- Closes the button-cell bay in the underside of a toy's handset. It may open only with a tool, and nothing may come loose.
- Datum: centre of the opening on the outer face; y along the bay, z inward, mm.
- Opening: 12.2 x 19.2 in a floor 1.4 thick.
- Cells: their lowest point is at z 1.2.
- At the -y end: two notches 2.3 wide at x ±4.9, cut through the floor to y -10.7; free space above the floor beyond.
- At the +y end: a round pocket, 5.6 dia and 3.2 deep, centred at y 13.15, with an M1.6 nut at z 5.6. A slot 5.6 wide and 1.2 deep joins it to the opening.
- Hardware: M1.6 x 5 screw, head 3.2 x 1.4, neck 1.1 dia and 3.1 long; retaining washer 3.4 dia, 0.2 thick.
- Dropped and picked at by children.
- 200,000 a year.

One screw is enough if the far end hooks in. Two tongues, 2 mm wide, pass through the notches and lap 0.9 mm over the floor. The door hooks in there, then swings shut.

The plate is 11.9 x 18.9 mm, about 0.13 mm clear all round, and 1.1 mm thick, which leaves 0.1 mm under the cells.

The screw end is a round tab 3.2 mm high that fills the pocket. A well 3.5 mm wide and 2.0 mm deep sinks the head 0.6 mm below the face. Behind it a shallow seat takes the washer. The screw's tip then reaches z 7.0, so it leaves the nut after 1.4 mm, while its neck lets it slide 2.0 mm before the thread meets the washer. It comes free and stays in the door.

ABS, injection moulded, suits the thin hooks and the knocks.

The model, in build123d:

```python
"""Remote cell door."""

from build123d import *

DRAFT = 0.7
RIB = 1.0
CLEAR_D = 1.9
WELL_D = 3.5
BAY_W = 12
BAY_L = 19
DOOR_T, DOOR_GAP, TAB_D, TAB_SEAT, TAB_H, TONGUE_LAP = 1.1, 0.1, 5.3, 2, 3.2, 0.9
WASHER_D = 3.4
WASHER_Z = 2.9
CASE_T = 1.4
REMOTE_TAB, REMOTE_TONGUES = (90, BAY_L / 2), [(-90, BAY_L / 2, x, 2) for x in (-4.9, 4.9)]
UP = (Align.CENTER, Align.CENTER, Align.MIN)


def tab_at(tab):
    way, edge = tab
    return Rot(0, 0, way) * Pos(edge + RIB + TAB_D / 2, 0)


def tab_shape(tab, grow, height, mode=Mode.ADD):
    """The door's screw tab."""
    with BuildSketch() as outline:
        with Locations(tab_at(tab)):
            Circle(TAB_D / 2 + grow)
            Rectangle(TAB_D / 2 + RIB + 0.3, TAB_D + 2 * grow, align=(Align.MAX, Align.CENTER))
    return extrude(outline.sketch, height, taper=DRAFT, mode=mode)


tab = REMOTE_TAB
tongues = REMOTE_TONGUES
floor = CASE_T

with BuildPart() as p:
    Box(BAY_W - DOOR_GAP, BAY_L - DOOR_GAP, DOOR_T, align=UP)
    tab_shape(tab, 0, DOOR_T)
    with Locations(tab_at(tab)):
        Cylinder(TAB_D / 2 - 0.05, TAB_H, align=UP)
        Cylinder(WELL_D / 2, TAB_SEAT, align=UP, mode=Mode.SUBTRACT)
        Cylinder(CLEAR_D / 2, TAB_H, align=UP, mode=Mode.SUBTRACT)
        with Locations((0, 0, WASHER_Z)):
            Cylinder(WASHER_D / 2 - 0.02, TAB_H, align=UP, mode=Mode.SUBTRACT)  # seat of the retaining washer
    for way, edge, offset, width in tongues:
        face = edge + RIB + 0.2
        with BuildSketch(Plane(Rot(0, 0, way) * Pos(0, offset) * Rot(90, 0, 0))):
            Polygon((edge - 0.5, 0), (face - 0.5, 0), (face - 0.15, floor + 0.05), (face + TONGUE_LAP, floor + 0.05), (face + TONGUE_LAP, floor + 0.7),
                    (face + TONGUE_LAP - 0.3, floor + RIB), (edge, floor + RIB), (edge - 0.5, DOOR_T), align=None)
        extrude(amount=width / 2, both=True)

result = p.part
```
